- The grip on a kettle's lid, pulled with the fingertips to take the lid off.
- Datum: the sheet metal floor that it stands on.
- A bright collar rises round its foot, 15.2 mm across inside and 16 mm outside, to 6.6 mm above the datum. The collar's rim must stay free.
- An M4 screw comes up through the floor on the axis and reaches 6.2 mm above it. It must hold for the kettle's life.
- The handle passes 73 mm above the datum. The lid has to rise 17 mm under it, with the fingers on the grip.
- Load: a 45 N pull, which is the hardest pull on the lid with a margin.
- The lid below is at 100 °C, and heat from a gas flame rises past it. It is touched bare-handed.
- Needed: 100,000 a year.

Fingers must hold this above a lid at 100 °C, so it is phenolic: it insulates and does not soften. It is pressed in a mould that parts at the ball's equator.

The ball is 28.6 mm across, and its top is 33 mm above the floor. That leaves 40 mm under the handle, and 23 mm once the lid has risen. The neck is 14.6 mm across at the top, with 0.3 mm a side in the collar. It is 7 mm long, so the ball starts 0.4 mm above the collar's rim.

Phenolic is brittle for a thread, so the neck is moulded round a grooved brass insert, 6.5 mm across and 7.5 mm long. The screw engages about eight turns.

A core runs on through the insert to 20 mm deep. Inside the insert its pin must be parallel and fit the thread's bore closely, 3.24 mm at least, or phenolic runs into the thread. Beyond the insert it tapers from 2.9 mm. It keeps the thickest section of the ball to about 13 mm, which cures more evenly than a solid ball.

The model, in CadQuery:

```python
"""Knob."""

from math import radians, sqrt, tan
import cadquery as cq

DRAFT = 1
INSERT_D, INSERT_L = 6.5, 7.5
THIN_T = 0.4
KNOB_R, KNOB_FOOT_R, COLLAR_R, COLLAR_H = 14.3, 8.3, 8, 7
KNOB_CORE_D, KNOB_CORE_L, KNOB_PLAY = 3.2, 20, 0.3


def sag(radius, half_chord):
    return radius - sqrt(radius**2 - half_chord**2)


KNOB_Z = COLLAR_H + KNOB_R - sag(KNOB_R, KNOB_FOOT_R)


def make_insert():
    # Grooved against pulling out; its knurl against turning is drawn plain
    groove = (
        cq.Workplane("XY", origin=(0, 0, INSERT_L / 2 - 1))
        .circle(INSERT_D / 2 + 0.6)
        .circle(INSERT_D / 2 - 0.6)
        .extrude(2)
    )
    return cq.Workplane("XY").circle(INSERT_D / 2).extrude(INSERT_L).cut(groove)


# The neck stands on the collar's floor, and the ball is cored through the insert
neck, core, taper = COLLAR_R - THIN_T - KNOB_PLAY, KNOB_CORE_D / 2, tan(radians(DRAFT))
knob = (
    cq.Workplane("XZ")
    .moveTo(0, KNOB_CORE_L)
    .lineTo(core - KNOB_CORE_L * taper, KNOB_CORE_L)
    .lineTo(core, 0)
    .lineTo(neck - COLLAR_H * taper, 0)
    .lineTo(neck, COLLAR_H)
    .lineTo(KNOB_FOOT_R, COLLAR_H)
    .threePointArc((KNOB_R, KNOB_Z), (0, KNOB_Z + KNOB_R))
    .close()
    .revolve(360, (0, 0, 0), (0, 1, 0))
    .cut(make_insert())
)

result = knob
```
